The wrist of a welding robot swings ±130° in a fork. A reducer carries its left side; this part carries the right and houses a coil of leads.

Zero is the seat on the fork's right cheek, outward positive. The cheek is 8.5 thick, with a 40 H7 bore and four M4 threads on a 49 circle at 45°. A 25 × 37 × 7 ball bearing, pressed into the wrist body, lies from −10.5 to −17.5; its inner ring must be free to slide. A spool on the wrist, 20 across, comes out through the middle to 19.5; its rim, 35 across, stands behind the bearing and leaves the pin room only to −17.8. Round it wind two flat leads, 9 wide, out to radius 26. They arrive horizontally from behind, 24.5 above the axis. The cover leaves room 66 across and 24 outward. The radial load is about 200 N. 300 are needed a year.

One turned piece of C45 serves as bearing pin and cable drum, so the two are concentric without any fitting.

Inward, a pilot centres it in the cheek's 40 mm bore. Beyond that a journal, 0.02 under 25, lets the inner ring slide, so the reducer alone sets the wrist's place along the axis. The shoulder stops 0.5 mm short of the bearing. A 21 mm bore clears the spool by 0.5 all round and leaves a 2 mm wall, which is why it is steel.

Outward, a flange 63 across has a floor 9.5 thick and a thin rim round a room 60 across and 10 deep, for the 9 mm leads. The four screws are sunk so that their heads end 1.5 mm below that floor, where the coil slides over them. A milled notch, 19 wide, at 128° from the front lets the leads in level with the coil's top. The notch's upright edges and the mouths of the four screws' counterbores are rounded by 0.3 mm, since sharp ones would wear through the leads that slide there. The outer edge of the notch's floor is only deburred: a tie close behind it holds the leads 1.15 mm above that floor.

The part in FreeCAD (millimetres):

```python
"""Trunnion. Its seat on the cheek is z = 0; z, called UP here, points outward, x to the robot's front, and y upward on the robot."""

import FreeCAD as App
import Part
from FreeCAD import Vector

UP = Vector(0, 0, 1)
SLIP = 0.02  # play of a pilot in its H7 bore, taken off the pilot
CLEARANCE = {3: 3.4, 4: 4.5, 5: 5.5, 6: 6.6, 8: 9, 10: 11, 12: 13.5, 14: 15.5, 16: 18}
SPOT_FACE = {3: 6.5, 4: 8, 5: 10, 6: 11, 8: 15, 10: 18, 12: 20, 14: 24, 16: 28}


def ring(centre, way, pcd, count, start=0):
    return [centre + App.Rotation(way, start + k * 360 / count).multVec(Vector(pcd / 2, 0, 0)) for k in range(count)]


def turned(profile):
    """Revolves a profile of (radius, height) about z."""
    points = [Vector(r, 0, z) for r, z in profile]
    face = Part.Face(Part.makePolygon(points + points[:1]))
    return face.revolve(Vector(0, 0, 0), UP, 360)


def clearance(heads, d, grip, sunk):
    """Clearance holes; with a counterbore that clears so high over the heads' seat."""
    r, wide = CLEARANCE[d] / 2, SPOT_FACE[d] / 2
    holes = [Part.makeCylinder(r, grip + 0.5, p - UP * (grip + 0.5)) for p in heads]
    return holes + [Part.makeCylinder(wide, sunk, p) for p in heads]


CHEEK_Y = 48
GAP_Y = 39.5
TRUNNION_PILOT_D = 40
TRUNNION_FLANGE_D, TRUNNION_FLANGE_T, TRUNNION_BORE, J5_BEARING = 63, 9.5, 21, (25, 37, 7)
TRUNNION_BOLTS = ring(Vector(0, 0, 4), UP, 49, 4, 45)
TRUNNION_BOLT_D, TRUNNION_BOLT_GRIP = 4, 4
CASSETTE_D, CASSETTE_TOP, NOTCH_W, NOTCH_TURN = 60, 19.5, 19.05, 128
LEAD_EDGE = 0.3  # rounding of the edges that the leads slide over
WRIST_Y = 36.5
BEARING_BOSS_Y = WRIST_Y + 1


def trunnion_profiles():
    """Outside and inside, from the journal's end on."""
    journal, pilot, wide, r = (J5_BEARING[0] - SLIP) / 2, (TRUNNION_PILOT_D - SLIP) / 2, TRUNNION_FLANGE_D / 2, TRUNNION_BORE / 2
    shoulder = BEARING_BOSS_Y - CHEEK_Y + 0.5  # the inner ring floats on the journal
    end, step = BEARING_BOSS_Y - CHEEK_Y - J5_BEARING[2], GAP_Y - CHEEK_Y
    return ([(journal - 0.5, end), (journal, end + 0.5), (journal, shoulder), (journal + 1.7, shoulder), (journal + 1.7, step), (pilot - 0.5, step), (pilot, step + 0.5), (pilot, 0), (wide, 0), (wide, CASSETTE_TOP)],
            [(r + 0.5, end), (r, end + 0.5), (r, TRUNNION_FLANGE_T - 0.5), (r + 0.5, TRUNNION_FLANGE_T), (CASSETTE_D / 2, TRUNNION_FLANGE_T), (CASSETTE_D / 2, CASSETTE_TOP)])


outside, inside = trunnion_profiles()
trunnion = turned(outside + inside[::-1])
for hole in clearance(TRUNNION_BOLTS, TRUNNION_BOLT_D, TRUNNION_BOLT_GRIP, TRUNNION_FLANGE_T):
    trunnion = trunnion.cut(hole)
notch = Part.makeBox(NOTCH_W, NOTCH_W, CASSETTE_TOP, Vector((CASSETTE_D - NOTCH_W) / 2, -NOTCH_W / 2, TRUNNION_FLANGE_T))
trunnion = trunnion.cut(notch.rotated(Vector(0, 0, 0), UP, NOTCH_TURN)).removeSplitter()

# The counterbores' mouths in the floor, and the notch's four upright edges, which lie behind the axis
mouths = [e for e in trunnion.Edges if isinstance(e.Curve, Part.Circle) and abs(e.Curve.Radius - SPOT_FACE[TRUNNION_BOLT_D] / 2) < 1e-3 and abs(e.CenterOfMass.z - TRUNNION_FLANGE_T) < 1e-3]
uprights = [e for e in trunnion.Edges if isinstance(e.Curve, Part.Line) and e.CenterOfMass.x < 0 and abs(e.CenterOfMass.z - (TRUNNION_FLANGE_T + CASSETTE_TOP) / 2) < 1e-3]
trunnion = trunnion.makeFillet(LEAD_EDGE, mouths + uprights)

result = trunnion
Part.show(result)
```
